A camera's crossbar has to be fixed to a mast at any height, without drilling the mast, so that the user can shift it with one hex key. The mast is a 30 × 30 mm aluminium profile. The crossbar, a 30 × 30 mm aluminium box with 4 mm walls, lies across the mast's front face. Its rear wall has two M4 threads 43 mm apart, one to either side of the mast, at the bar's mid-height. Your piece comes from behind. Bar and camera weigh about 0.7 kg, and branches may brush the bar's end, 266 mm from the mast. Keep within the bar's 30 mm height. Five a year, outdoors.

The piece is a U-shaped saddle that embraces the mast and is pulled toward the crossbar by two M4 screws. Its legs end 0.5 mm short of the bar, so the screws squeeze the mast and not the saddle.

The profile is laser cut from 20 mm 6061-T6 plate, 56 × 40.5 mm, with a 30.4 mm slot. The legs are 12.8 mm wide, which leaves about 4 mm on either side of the Ø4.5 screw holes. The back is 11 mm thick, stiff enough to press on the mast's whole rear face. If a branch overcomes the friction, the slot's 0.4 mm of play over 20 mm of height and the screws' 0.5 mm in their holes let the bar tilt by only about 2° before the legs stop it. The two holes are drilled through the full 40.5 mm depth, so M4 × 45 screws cross the gap and reach 4 mm into the bar, its whole wall.

The model, in build123d:

```python
"""Mast clamp. A saddle round the mast; its legs stop short of the crossbar, so that its screws squeeze the mast between the two."""

from build123d import *

DOWN = (Align.CENTER, Align.CENTER, Align.MAX)
CLEAR = {2.5: 2.9, 3: 3.4, 4: 4.5, 5: 5.5, 6: 6.6, 8: 9, 10: 11, 12: 13.5, 20: 20.5}
MAST = 30
CLAMP = (56, 40.5, 20)
CLAMP_GAP = 0.5
CLAMP_SCREWS = 43


def frame(origin, z, x):
    return Plane(Vector(origin), x_dir=Vector(x), z_dir=Vector(z)).location


def drill(places, d, depth):
    with Locations(*places):
        Cylinder(d / 2, depth, align=DOWN, mode=Mode.SUBTRACT)


CLAMP_BACK = CLAMP_GAP + CLAMP[1] - MAST / 2
CLAMP_HOLES = [frame((x * CLAMP_SCREWS / 2, CLAMP_BACK, 0), (0, 1, 0), (1, 0, 0)) for x in (-1, 1)]

width, depth, height = CLAMP
with BuildPart() as clamp:
    with BuildSketch():
        with Locations((0, CLAMP_BACK - depth / 2)):
            RectangleRounded(width, depth, 1)
        with Locations((0, -MAST / 2)):
            RectangleRounded(MAST + 0.4, 2 * MAST, 1.5, mode=Mode.SUBTRACT)
    extrude(amount=height / 2, both=True)
    drill(CLAMP_HOLES, CLEAR[4], depth)

result = clamp.part
```
